- Service door of a cabinet that holds a 363 V capacitor bank. It also carries the intake fan.
- Datum: middle of the opening's lower edge, outer face; x toward the hinges, z up, in mm.
- Opening 590 x 565; the door lies flush in it and swings 180° by hand.
- Hinge pins at x = 293.5, z = 90 and 475. Each leaf takes two M4 screws, 25 apart, 12.5 inside the pin.
- Three stops at z = 80, 282 and 445 reach in to x = -283.5; their faces lie 13.5 behind the outer face.
- Cam lock at (-268, 282): 19 barrel, 16 across its level flats.
- Interlock tongue: two M4 studs at x = -272, z = 510 and 530.
- Earth lead from the cabinet: M6 weld stud with a 13 mm flange, inside at (250, 390).
- Fan centred on (100, 85), inside: bore 115.6, holes 105 x 105 for M4. Its hub turns 0.5 and its blades 1.5 behind the sheet. Its outer dust filter comes off for washing.
- Fittings weigh 0.4 kg. Yearly need: 150.

A door of this size must stay flat, keep fingers out and shut against stops at a set depth. A shallow pan of 1.5 mm DC01 steel does this. It is laser cut, bent and powder coated.

- The face is 584 x 559 mm, for a 3 mm gap all round.
- All four edges are bent in by 13.5 mm. They stiffen the sheet, and the one on the lock side lands on the stops. The flanges end short of the corners, so they do not collide and need no corner weld.
- Door and fittings weigh about 4.5 kg. The upper hinge is pulled with 44 N x 293/385 = 34 N, through two M4 screws in press-in nuts.
- The lock's hole has two flats, so the barrel cannot turn with the key.
- The earth stud is welded on before coating and its flange is masked, since painted hinges are no sure earth. It needs no hole, and the program leaves it out.
- Fifteen slots, 4 mm high with 3 mm bars, give the fan about 55 cm² to draw air through. Their height keeps fingertips off the rotor when the filter is off: hub and blades turn only 2 and 3 mm behind the outer face, and ISO 13857 asks for 2 mm behind a 4 mm slot. The hub has nothing to spare, so the slots must not be wider. Thirteen slots of 5 mm would give about 59 cm², but they need 10 mm, and the hub would be 8 mm too near.

The part in FreeCAD (millimetres):

```python
"""Rear door. The origin is on the floor under the cabinet's front: the brief's datum lies at (0, 550, 170), and y points out of the door's outer face."""

import math
import FreeCAD as App
import Part
from FreeCAD import Vector

X, Y, Z = Vector(1, 0, 0), Vector(0, 1, 0), Vector(0, 0, 1)
SIDES = (-1, 1)
T = 1.5
CLEAR = {3: 3.4, 4: 4.5, 5: 5.5, 6: 6.6, 8: 9}
CLINCH_HOLE = {3: 4.2, 4: 5.4, 5: 6.4, 6: 8.7}
HALF, DEPTH = 325, 550
REAR_FLANGE = 30
JAMB = HALF - REAR_FLANGE
SILL_TOP, HEADER_Z = 170, 735
DOOR_GAP, DOOR_DEPTH, DOOR_HINGE_Z, LOCK_AT = 3, 13.5, (260, 645), (-268, 452)
INTERLOCK_X, INTERLOCK_Z = -282, 690
TONGUE_STUDS = (20, 10)
DOOR_FAN = (100, 255)
HINGE_PX = 25  # screw pitch across the pin
HINGE_PY = 25  # screw pitch along the pin
LOCK_D = 19  # barrel's thread
LOCK_FLAT = 16  # barrel across its two flats
FAN_P = 105  # pitch of the four screw holes
FAN_BORE = 115.6  # air duct's inner diameter

CUT_Y, CUT_LENGTH = DEPTH - 2 * T, 3 * T  # cutters pass right through the sheet


def hole(x, z, d):
    return Part.makeCylinder(d / 2, CUT_LENGTH, Vector(x, CUT_Y, z), Y)


def slot(x, z, length, width):
    r = width / 2
    c = length / 2 - r

    def at(u, v):
        return Vector(x + u, CUT_Y, z + v)

    outline = Part.Wire([
        Part.LineSegment(at(-c, -r), at(c, -r)).toShape(),
        Part.Arc(at(c, -r), at(c + r, 0), at(c, r)).toShape(),
        Part.LineSegment(at(c, r), at(-c, r)).toShape(),
        Part.Arc(at(-c, r), at(-c - r, 0), at(-c, -r)).toShape(),
    ])
    return Part.Face(outline).extrude(Y * CUT_LENGTH)


def flange(a, b, inward, up, leg, t=T):
    """A square flange with its bend, along the sheet's edge a-b (the outside corner)."""

    def at(u, v):
        return a + inward * u + up * v

    outer = 2 * t - 2 * t * math.sqrt(0.5)
    inner = 2 * t - t * math.sqrt(0.5)
    section = Part.Wire([
        Part.LineSegment(at(0, leg), at(0, 2 * t)).toShape(),
        Part.Arc(at(0, 2 * t), at(outer, outer), at(2 * t, 0)).toShape(),
        Part.LineSegment(at(2 * t, 0), at(2.5 * t, 0)).toShape(),
        Part.LineSegment(at(2.5 * t, 0), at(2.5 * t, t)).toShape(),
        Part.LineSegment(at(2.5 * t, t), at(2 * t, t)).toShape(),
        Part.Arc(at(2 * t, t), at(inner, inner), at(t, 2 * t)).toShape(),
        Part.LineSegment(at(t, 2 * t), at(t, leg)).toShape(),
        Part.LineSegment(at(t, leg), at(0, leg)).toShape(),
    ])
    return Part.Face(section).extrude(b - a)


def pan(centre, width, height, leg):
    """An upright sheet with flanges towards -Y at the left, right, bottom and top."""
    relief = 2.5 * T
    sheet = Part.makeBox(
        width - 2 * relief, T, height - 2 * relief,
        centre + Vector(relief - width / 2, -T, relief - height / 2),
    )
    up = Y * -1
    edges = ((X * -1, width, height), (X, width, height), (Z * -1, height, width), (Z, height, width))
    flanges = []
    for out, across, length in edges:
        middle, half = centre + out * (across / 2), out.cross(up) * (length / 2 - relief)
        flanges.append(flange(middle - half, middle + half, out * -1, up, leg))
    return sheet.multiFuse(flanges).removeSplitter()


def grille(x, z):
    """Slots no higher than 4 mm, since the fan's hub turns 2 mm behind the outer face."""
    return [
        slot(x, z + v, 2 * round(math.sqrt((FAN_BORE / 2 - 2) ** 2 - v * v)), 4)
        for v in range(-49, 50, 7)
    ]


def fan_grille(x, z):
    screws = [hole(x + i * FAN_P / 2, z + j * FAN_P / 2, CLEAR[4]) for i in SIDES for j in SIDES]
    return grille(x, z) + screws


def lock_hole(x, z):
    across = LOCK_FLAT + 0.2
    barrel = hole(x, z, LOCK_D + 0.2)
    flats = Part.makeBox(2 * LOCK_D, CUT_LENGTH, across, Vector(x - LOCK_D, CUT_Y, z - across / 2))
    return barrel.common(flats)


def door_leaf(low, high):
    """A pan that fills the rear opening between these heights, with the holes for its hinges, lock and tongue."""
    leaf = pan(Vector(0, DEPTH, (low + high) / 2), 2 * (JAMB - DOOR_GAP), high - low - 2 * DOOR_GAP, DOOR_DEPTH)
    hinge_x = JAMB - DOOR_GAP / 2 - HINGE_PX / 2
    cutters = [hole(hinge_x, z + side * HINGE_PY / 2, CLINCH_HOLE[4]) for z in DOOR_HINGE_Z for side in SIDES]
    cutters += [hole(INTERLOCK_X + TONGUE_STUDS[1], INTERLOCK_Z + side * TONGUE_STUDS[0] / 2, 4) for side in SIDES]
    cutters.append(lock_hole(*LOCK_AT))
    return leaf.cut(cutters)


door = door_leaf(SILL_TOP, HEADER_Z)
door = door.cut(fan_grille(*DOOR_FAN))

result = door
Part.show(result)
```
